The guard at each end of a load deck is a rack of three 25 mm tubes between two side pieces. This is the side piece on its negative-y side. Datum: x outward from the bracket's outer edge, y from the tubes' ends toward the rack's middle, z up from the bracket's seat.

Tubes are welded on at (-18, 0, 59), (-18, 0, 187) and, higher up, (-46, 54, 369). The seat is 48 mm wide and runs from x = -100 to 0. A knob with an M8 stud clamps the piece at x = -22, y = 23. At x = -100 a 6 mm thick catch has a window from y = 6.5 to 39.5, open to 4.6 mm above the seat.

On a 30% slope, 200 kg of cargo leans on the guard: allow 280 N outward per side piece, at the top tube. It lives outdoors and comes off by hand. Make 60 a year.

Foot, upright and tilted top are one blank of 4 mm S355, laser-cut and bent twice, so no weld has to join them.

The upright is a strip 40 mm wide, standing edge-on to the load. Its weakest place is the vent hole behind the lowest tube: 280 N × 310 mm over 998 mm³ gives 87 MPa. Above 223 mm the strip tilts inward by 20° to meet the top tube.

The foot is a flange that lies flat on the seat, with a 10 mm hole for the knob's stud. A tongue, 13 mm wide, reaches 10 mm past its inner end into the catch. It takes the lift that the knob, only 22 mm from the tipping edge, would hold badly. Near the toe the web is lower, and it rises toward the upright.

The 16 mm holes behind the tubes let air out during welding and most of the water out later. They sit in the middle of a 21 mm bore, so on level ground 2.5 mm of water stays in the two lower tubes and about 4 mm in the top one. A 5 mm hole in the underside of each tube must be added to drain the rest.

The model, in CadQuery:

```python
"""Mirrored end cheek. The bracket's seat is at z = 737. The piece is drawn with the rack's middle at -y, and mirrored at the end."""

import math
import cadquery as cq

SKIN = 4
SKIN_R = 8
RAIL_VENT = 16
GUARD_SEAT = 737
GUARD_FOOT = 100
BRACKET_WIDE = 48
KNOB_X = -22
KNOB_IN = 23
TONGUE = (10, 13)
TONGUE_IN = 15
UPRIGHT_X, UPRIGHT_WIDE, KNEE_Z, GUARD_TOP = -18, 40, 960, 1125
GUARD_LEAN, GUARD_TUCK = 32, 61  # the top leans over the deck and toward the middle
GUARD_RAIL_Z, TOP_RAIL_Z = (796, 924), 1106  # the lowest rail leaves the knobs room to come out
GUARD_HEEL, GUARD_TOE = 793, 765

UPRIGHT = (UPRIGHT_X - UPRIGHT_WIDE / 2, UPRIGHT_X + UPRIGHT_WIDE / 2)
TOP_SHARE = (TOP_RAIL_Z - KNEE_Z) / (GUARD_TOP - KNEE_Z)
GUARD_RAILS = [(UPRIGHT_X, z) for z in GUARD_RAIL_Z]

SLOPE = math.hypot(GUARD_TUCK, GUARD_TOP - KNEE_Z)  # length of the bent top, from the sharp knee
KNEE_ANGLE = math.degrees(math.atan2(GUARD_TUCK, GUARD_TOP - KNEE_Z))
KNEE_BACK = SKIN_R * math.tan(math.radians(KNEE_ANGLE / 2))
KNEE_SHIFT = GUARD_LEAN * KNEE_BACK / SLOPE  # sideways lean where the bend ends
WEB_LOW = GUARD_SEAT + SKIN + SKIN_R
WEB_HIGH = KNEE_Z - KNEE_BACK


def bend(low, high, z, angle, way):
    """A bend that starts from the web at height z; way is 1 for upward and -1 for downward."""
    return (
        cq.Workplane("XY", origin=(low, 0, z))
        .rect(high - low, SKIN, centered=False)
        .revolve(angle, (0, -SKIN_R, 0), (way, -SKIN_R, 0))
    )


def make_end_cheek():
    """The side of a rack, with a foot flange; an upright has its top bent inward."""
    web = (
        cq.Workplane("XZ")
        .polyline([
            (-GUARD_FOOT, WEB_LOW),
            (UPRIGHT[1], WEB_LOW),
            (UPRIGHT[1], WEB_HIGH),
            (UPRIGHT[0], WEB_HIGH),
            (UPRIGHT[0], GUARD_HEEL),
            (-GUARD_FOOT, GUARD_TOE),
        ])
        .close()
        .extrude(-SKIN)
        .edges("|Y")
        .edges("not (<Z or >Z)")
        .fillet(6)
    )
    vents = cq.Workplane("XZ").pushPoints(GUARD_RAILS).circle(RAIL_VENT / 2).extrude(-SKIN)

    foot = (
        cq.Workplane("XY", origin=(-GUARD_FOOT, SKIN - BRACKET_WIDE, GUARD_SEAT))
        .box(GUARD_FOOT + UPRIGHT[1], BRACKET_WIDE - SKIN - SKIN_R, SKIN, centered=False)
        .faces("<Y")
        .edges("|Z")
        .fillet(6)
        .faces(">Z")
        .workplane(origin=(KNOB_X, -KNOB_IN, GUARD_SEAT + SKIN))
        .hole(10)
    )
    tongue = (
        cq.Workplane("XY", origin=(-GUARD_FOOT, -TONGUE_IN, GUARD_SEAT))
        .box(2 * TONGUE[0], TONGUE[1], SKIN, centered=(True, True, False))
        .edges("|Z")
        .fillet(3)
    )

    lean = cq.Plane((0, 0, KNEE_Z), (1, 0, 0), (0, KNEE_Z - GUARD_TOP, -GUARD_TUCK))
    top = (
        cq.Workplane(lean)
        .polyline([
            (UPRIGHT[0] - KNEE_SHIFT, KNEE_BACK),
            (UPRIGHT[1] - KNEE_SHIFT, KNEE_BACK),
            (UPRIGHT[1] - GUARD_LEAN, SLOPE),
            (UPRIGHT[0] - GUARD_LEAN, SLOPE),
        ])
        .close()
        .moveTo(UPRIGHT_X - GUARD_LEAN * TOP_SHARE, SLOPE * TOP_SHARE)
        .circle(RAIL_VENT / 2)
        .extrude(-SKIN)
        .faces(">Z")
        .edges("#X")
        .fillet(6)
    )

    return (
        web.cut(vents)
        .union(bend(-GUARD_FOOT, UPRIGHT[1], WEB_LOW, 90, -1))
        .union(foot)
        .union(tongue)
        .union(bend(UPRIGHT[0], UPRIGHT[1] - KNEE_SHIFT, WEB_HIGH, KNEE_ANGLE, 1))
        .union(top)
    )


piece = make_end_cheek()

result = piece.mirror("XZ")
```
